Two gas springs help a crawler's lift upward, each pushing with 50 N. Their front eyes sit on the ends of one cross pin, 5.95 mm in diameter and turned down to 3.9 mm under the eyes, and we need whatever holds that pin to the hull.

Measure from the hull's top at the front axle, y rearward. The pin's axis is at y -20.5, 6.5 up. The eyes are 3 thick, centred 37 either side of the middle. M4 threads in the hull lie at x ±20, y -29.5, under a 4 mm lid that is flush with the top and starts at y -35.

Overhead, the camera head's body comes down to 14.3 above the hull's top. Nothing may touch it.

The place is wet and silty. Build rate: 300 a year.

The load is only 100 N, so the layout decides the shape. A single block, 70.8 mm wide, reaches to within 0.1 mm of each spring eye. The pin then overhangs by just 1.6 mm to the eye's centre and hardly bends.

I mill it from 6061 bar, black anodised. It is 12.5 mm high, which leaves 1.8 mm under the lowered head. The screw heads sink 4 mm into counterbores for the same reason.

The pin's hole is 6 mm, reamed right through, so both springs share one axis. It lies 2 mm behind the counterbores, as seen from above, so neither breaks into the other. The front face stands level with the lid's edge at y -35, and the back ends 6 mm behind the pin. The top edges get a 0.5 mm chamfer.

The part in build123d (millimetres):

```python
"""Spring anchor. Its origin is on the hull's top, over the front axle."""

import math
from build123d import *

X, Y, Z = Vector(1, 0, 0), Vector(0, 1, 0), Vector(0, 0, 1)
SIDES = (-1, 1)


def pairs(x, ys):
    return [(s * x, y) for y in ys for s in SIDES]


CLEAR = {2: 2.4, 2.5: 2.9, 3: 3.4, 4: 4.5, 5: 5.5, 6: 7}
COUNTERBORE = {2.5: 5, 3: 6, 4: 8}
PLAY = 0.1  # end float
LEAD = 0.5  # lead-in chamfer
TYRE_D = 200
AXLE_Z = TYRE_D / 2
HULL_Z = 41
LID_FRONT = -35
HULL_TOP = AXLE_Z + HULL_Z
STUD_D = 6
SPRING_X = 37
EYE_T = 3
ANCHOR_Y, ANCHOR_Z, ANCHOR_T, ANCHOR_SINK = -20.5, 147.5, 12.5, 4
ANCHOR_SCREWS = pairs(20, (-29.5,))  # through the lid into the hull, outside its O-ring
ANCHOR_X = SPRING_X - EYE_T / 2 - PLAY


def seat(point, out, x=None):
    """The place of something whose z axis points out of a face."""
    return Plane(origin=point, z_dir=out, x_dir=x or (Y if abs(out.X) > 0.9 else X)).location


def at_z(z, points, y0=0):
    return [(x, y0 + y, z) for x, y in points]


def broken(corners):
    """The points of a polygon; a third number chamfers that corner."""
    points = []
    for k, (u, v, *size) in enumerate(corners):
        if not size:
            points.append((u, v))
            continue
        for other in (corners[k - 1], corners[(k + 1) % len(corners)]):
            far = math.dist((u, v), other[:2])
            points.append((u + (other[0] - u) * size[0] / far, v + (other[1] - v) * size[0] / far))
    return points


def half_section(profile):
    """Radii and heights of a turned profile of (diameter, z) or (diameter, z, chamfer)."""
    return broken([(d / 2, *rest) for d, *rest in profile])


def section_of(profile):
    return Face(Wire.make_polygon([(r, 0, z) for r, z in half_section(profile)]))


def panel(x0, x1, y0, y1, r=0, mode=Mode.ADD):
    with Locations(((x0 + x1) / 2, (y0 + y1) / 2)):
        if r:
            RectangleRounded(x1 - x0, y1 - y0, r, mode=mode)
        else:
            Rectangle(x1 - x0, y1 - y0, mode=mode)


def holes(points, out, steps):
    """Holes under points on a face that looks along out; steps are (diameter, depth) down the wall."""
    cutter = Solid.revolve(section_of([(0, -steps[0][1]), *[(d, -depth) for d, depth in steps], (0, -steps[-1][1])]), 360, Axis.Z)
    with Locations(*[seat(point, out) for point in points]):
        add(cutter, mode=Mode.SUBTRACT)


def drilled(points, out, d, depth):
    holes(points, out, [(d, 0), (d, depth)])


def counterbored(points, out, size, sink, depth):
    holes(points, out, [(COUNTERBORE[size], 0), (COUNTERBORE[size], sink), (CLEAR[size], sink), (CLEAR[size], depth)])


with BuildPart() as anchor:
    with BuildSketch():
        panel(-ANCHOR_X, ANCHOR_X, LID_FRONT, ANCHOR_Y + STUD_D, 2)
    extrude(amount=ANCHOR_T)
    chamfer(anchor.edges().group_by(Axis.Z)[-1], LEAD)
    counterbored(at_z(ANCHOR_T, ANCHOR_SCREWS), Z, 4, ANCHOR_SINK, ANCHOR_T)
    drilled([(ANCHOR_X, ANCHOR_Y, ANCHOR_Z - HULL_TOP)], X, STUD_D, 2 * ANCHOR_X)

result = anchor.part
```
